Carrier for four screw terminals on a transformer, 60,000 a year.

Datum: the screw row on the supporting plastic flange; x points outward. Screws at y = ±7.5 and ±22.5. The flange ends at x = 5.6; its 3.5 mm pegs, 7.4 mm high, stand at x = 1.4 (y = 0, ±15) and x = -12.6 (y = ±26.9). Inward of x = -17 the flange is 1.4 mm higher over y = ±22.5. The core's top yoke is lowered past x = -20.8 and needs guiding. Stay within y = ±35.

Each M3.5 x 8 screw runs in a heat-set brass insert, 5 mm long, 4.8 mm body, 5.4 mm knurl, 6.4 mm head. The terminal is an 8 mm wide, 0.8 mm plate. Its 5 mm tang goes down at x = -5.6 and is spread from below, 3 mm under the deck. Its solder tab hangs at x = 5 to 7, with a 4.3 mm solder drop; the lead, up to 1.54 mm thick, bends up to it from a slot in the flange.

Loads per screw: 50 N up or outward, 100 N down, 0.8 N m. Provide for a clip-on finger cover. 105 °C.

PA6-GF30 V0, injection moulded, insulates and holds the inserts. The block is 22 x 62 mm with its deck 9 mm up, and is cored out from below, with 1.6 mm walls at the back and ends. That keeps sections even and opens the way for spreading the tangs.

A pier under each screw holds a blind well 7.7 mm deep. The screw's tip stops short of its floor, and 1.3 mm of plastic remains beneath. The insert's head stands 0.15 mm above the deck, so the plate clamps on metal. The deck is 3 mm thick at each tang.

Bays 8.4 mm wide in the front clear the tabs and their solder. Five sockets take the pegs: a 4.1 mm guide that traps flash, then a narrower length that is welded ultrasonically.

Two ribs at the back reach x = -20.3, 0.5 mm from the yoke. For a cover there is a ramped catch on each end and a 2.5 mm screw hole in the middle.

The part in CadQuery (millimetres):

```python
"""Terminal block. As welded; as moulded, the pegs overlap the sockets' narrow lengths by MELT a side."""

from math import radians, sqrt, tan
import cadquery as cq

BOBBIN_DRAFT = 0.5
POLE_PITCH = 15
POLE_YS = [(i - 1.5) * POLE_PITCH for i in range(4)]
BLOCK_FRONT, BLOCK_BACK, BLOCK_W, BLOCK_R, BLOCK_DRAFT = 5.3, -16.7, 62, 1.8, 1
DECK_H, CROWN_H, CROWN_FRONT, CROWN_BACK, BACK_H = 9, 11.5, -4.7, -14.5, 10
CHANNEL_W, BAY_W, EDGE_R = 13, 8.4, 0.5
BAY = ((2.4, 0), (3.4, 1), (3.4, 3.2), (4.2, 5.5), (4.2, CROWN_H))  # x and z of the wall behind a solder tab
CATCH_X, CATCH_W, CATCH_H, CATCH_OUT = -7.7, 5.8, 6.5, 1.1
GUIDE_OUT, GUIDE_T, GUIDE_H, GUIDE_PITCH = 3.6, 1.2, 5.5, 48
BOSS_X, COVER_HOLE = -11.2, 2.5
WALL, HOLLOW_FRONT, PIER_W, PIER_BACK, SEAT_BACK, SEAT_H, BOSS_D = 1.6, 2, 8.4, -4.2, -7.8, 3, 4.3
WELL_D, WELL_DEPTH, TIP_D, TIP_DEPTH = 4.8, 5.9, 4, 7.7  # the insert's hole, and room under it for the screw's tip
PEGS = [(1.4, -POLE_PITCH), (1.4, 0), (1.4, POLE_PITCH), (-12.6, -26.9), (-12.6, 26.9)]
PEG_D, PEG_H, PEG_LEAD, WELD_L, MELT = 3.5, 7.4, 0.4, 1.6, 0.2
SOCKET_D, SOCKET_DEPTH, SOCKET_BOSS = 4.1, 7.8, 7
INSERT_HEAD_D = 6.4
INSERT_HEAD_H = 0.75
INSERT_PROUD = 0.15
PLATE_T, PLATE_W, PLATE_FLAT, PLATE_BEND_R, PLATE_PLAY = 0.8, 8, 4.2, 1, 0.2
TANG_W = 5
TANG_PLAY = 0.3
TANG_MOUTH = 0.6
TANG_X = -PLATE_FLAT - PLATE_BEND_R - PLATE_T / 2


def at_poles(tool):
    """A copy of the tool at each pole."""
    return (
        cq.Workplane("XY")
        .pushPoints([(0, y) for y in POLE_YS])
        .eachpoint(lambda loc: tool.val().moved(loc))
    )


def pin(root, height, lead_in):
    """A drafted peg, or the core of its socket, rounded at the root."""
    tip = root - (height - lead_in - EDGE_R) * tan(radians(BOBBIN_DRAFT))
    mid = EDGE_R * (1 - sqrt(0.5))
    return (
        cq.Workplane("XZ")
        .moveTo(root, EDGE_R)
        .lineTo(tip, height - lead_in)
        .lineTo(tip - lead_in, height)
        .lineTo(0, height)
        .lineTo(0, 0)
        .lineTo(root + EDGE_R, 0)
        .threePointArc((root + mid, mid), (root, EDGE_R))
        .close()
        .revolve(360, (0, 0, 0), (0, 1, 0))
    )


def tang_slots():
    """Slots through the deck, their mouths bevelled for the bend of the tang."""
    back, front = TANG_X - (PLATE_T + TANG_PLAY) / 2, TANG_X + (PLATE_T + TANG_PLAY) / 2
    width = TANG_W + TANG_PLAY
    return at_poles(
        cq.Workplane("XZ", origin=(0, width / 2, DECK_H))
        .polyline([(back, 0), (back, -SEAT_H), (front, -SEAT_H), (front, -TANG_MOUTH), (front + TANG_MOUTH, 0)])
        .close()
        .extrude(width)
    )


def tab_bays(reach):
    """The notches in the block's front, out to reach."""
    return at_poles(
        cq.Workplane("XZ", origin=(0, BAY_W / 2, 0))
        .polyline([*BAY, (reach, CROWN_H), (reach, 0)])
        .close()
        .extrude(BAY_W)
    )


melt = 0

slope = tan(radians(BLOCK_DRAFT))
block = (
    cq.Workplane("XY", origin=((BLOCK_FRONT + BLOCK_BACK) / 2, 0, 0))
    .sketch()
    .rect(BLOCK_FRONT - BLOCK_BACK, BLOCK_W)
    .vertices()
    .fillet(BLOCK_R)
    .finalize()
    .extrude(CROWN_H, taper=BLOCK_DRAFT)
    .cut(tab_bays(BLOCK_W))
)

# deck, notches for the terminals, middle channel
deck = (
    cq.Workplane("XY", origin=(CROWN_FRONT, 0, DECK_H))
    .rect(BLOCK_W, BLOCK_W, centered=(False, True))
    .extrude(CROWN_H - DECK_H)
)
notch = (
    cq.Workplane("XY", origin=(TANG_X - PLATE_T / 2 - PLATE_PLAY, 0, DECK_H))
    .rect(PLATE_W, PLATE_W + 2 * PLATE_PLAY, centered=(False, True))
    .extrude(CROWN_H - DECK_H)
)
channel = cq.Workplane("XY", origin=(0, 0, DECK_H)).rect(BLOCK_W, CHANNEL_W).extrude(CROWN_H - DECK_H)
block = block.cut(deck).cut(at_poles(notch)).cut(channel)

# bevel toward the core
bevel = (
    cq.Workplane("XZ", origin=(0, BLOCK_W / 2, 0))
    .polyline([(BLOCK_BACK, BACK_H), (CROWN_BACK, CROWN_H), (BLOCK_BACK, CROWN_H)])
    .close()
    .extrude(BLOCK_W)
)
block = block.cut(bevel)

# cored out from below round a pier for each terminal and a boss for each peg
hollow = (
    cq.Sketch()
    .push([((HOLLOW_FRONT + BLOCK_BACK + WALL) / 2, 0)])
    .rect(HOLLOW_FRONT - BLOCK_BACK - WALL, BLOCK_W - 2 * WALL)
    .reset()
    .push([(PIER_BACK + BLOCK_W / 2, y) for y in POLE_YS])
    .rect(BLOCK_W, PIER_W, mode="s")
    .reset()
    .push(PEGS)
    .rect(SOCKET_BOSS, SOCKET_BOSS, mode="s")
    .reset()
    .vertices()
    .fillet(WALL / 2)
)
block = block.cut(
    cq.Workplane("XY")
    .placeSketch(hollow)
    .extrude(DECK_H - WALL, taper=BLOCK_DRAFT)
    .faces(">Z")
    .edges()
    .fillet(EDGE_R)
)
near, far = CHANNEL_W / 2 + WALL, PEGS[-1][1] - SOCKET_BOSS / 2 - WALL / 2
for side in (1, -1):
    block = block.cut(
        cq.Workplane("XY", origin=((CROWN_BACK + SEAT_BACK) / 2, side * (near + far) / 2, DECK_H - WALL))
        .sketch()
        .rect(SEAT_BACK - CROWN_BACK - EDGE_R, far - near)
        .vertices()
        .fillet(WALL / 2)
        .finalize()
        .extrude(CROWN_H - DECK_H, taper=BLOCK_DRAFT)
    )

# boss
boss_h = DECK_H - WALL
block = block.union(
    cq.Workplane(obj=cq.Solid.makeCone(BOSS_D / 2, BOSS_D / 2 + boss_h * slope, boss_h, cq.Vector(BOSS_X, 0, 0)))
)

for x, y in PEGS:  # sockets: a guide that traps the flash, the weld, and a core up to the roof
    guide = pin(SOCKET_D / 2, PEG_H - PEG_LEAD - WELD_L, MELT)
    core = pin(PEG_D / 2 - melt, SOCKET_DEPTH if x > CROWN_FRONT else CROWN_H - WALL, MELT)
    block = block.cut(guide.translate((x, y, 0))).cut(core.translate((x, y, 0)))

# blind wells for the inserts
wells = [(0, y) for y in POLE_YS]
block = (
    block.copyWorkplane(cq.Workplane("XY", origin=(0, 0, DECK_H)))
    .pushPoints(wells)
    .cboreHole(WELL_D, INSERT_HEAD_D + PLATE_PLAY, INSERT_HEAD_H - INSERT_PROUD, WELL_DEPTH)
    .pushPoints(wells)
    .hole(TIP_D, TIP_DEPTH)
)

# hole for an accessory's screw
block = block.cut(
    cq.Workplane(
        obj=cq.Solid.makeCone(
            COVER_HOLE / 2,
            COVER_HOLE / 2 - TIP_DEPTH * slope,
            TIP_DEPTH,
            cq.Vector(BOSS_X, 0, DECK_H),
            cq.Vector(0, 0, -1),
        )
    )
)

# seats that the tangs are staked against
seat_l = PIER_BACK - SEAT_BACK + EDGE_R
seat = (
    cq.Workplane("XY", origin=(SEAT_BACK + seat_l / 2, 0, DECK_H - SEAT_H))
    .rect(seat_l - 2 * SEAT_H * slope, PIER_W - 2 * SEAT_H * slope)
    .workplane(offset=SEAT_H)
    .rect(seat_l, PIER_W)
    .loft()
)
block = block.union(at_poles(seat)).cut(tang_slots())

for side in (1, -1):
    catch = cq.Workplane("XY")
    for z, out in ((CROWN_H - CATCH_H, CATCH_OUT), (CROWN_H, 0)):  # ramped catch for a finger cover
        catch = catch.copyWorkplane(
            cq.Workplane("XY", origin=(CATCH_X, side * (BLOCK_W + out - EDGE_R) / 2, z))
        ).rect(CATCH_W - 2 * z * slope, out + EDGE_R)
    block = block.union(catch.loft())

    rib = cq.Workplane("XY")
    for z, out in ((0, GUIDE_OUT), (GUIDE_H, GUIDE_OUT - GUIDE_H * slope), (BACK_H, 0)):  # rib that guides the yoke in
        rib = rib.copyWorkplane(
            cq.Workplane("XY", origin=(BLOCK_BACK + (EDGE_R - out) / 2, side * GUIDE_PITCH / 2, z))
        ).rect(out + EDGE_R, GUIDE_T + 2 * (BACK_H - z) * slope)
    block = block.union(rib.loft(ruled=True))

result = block
```
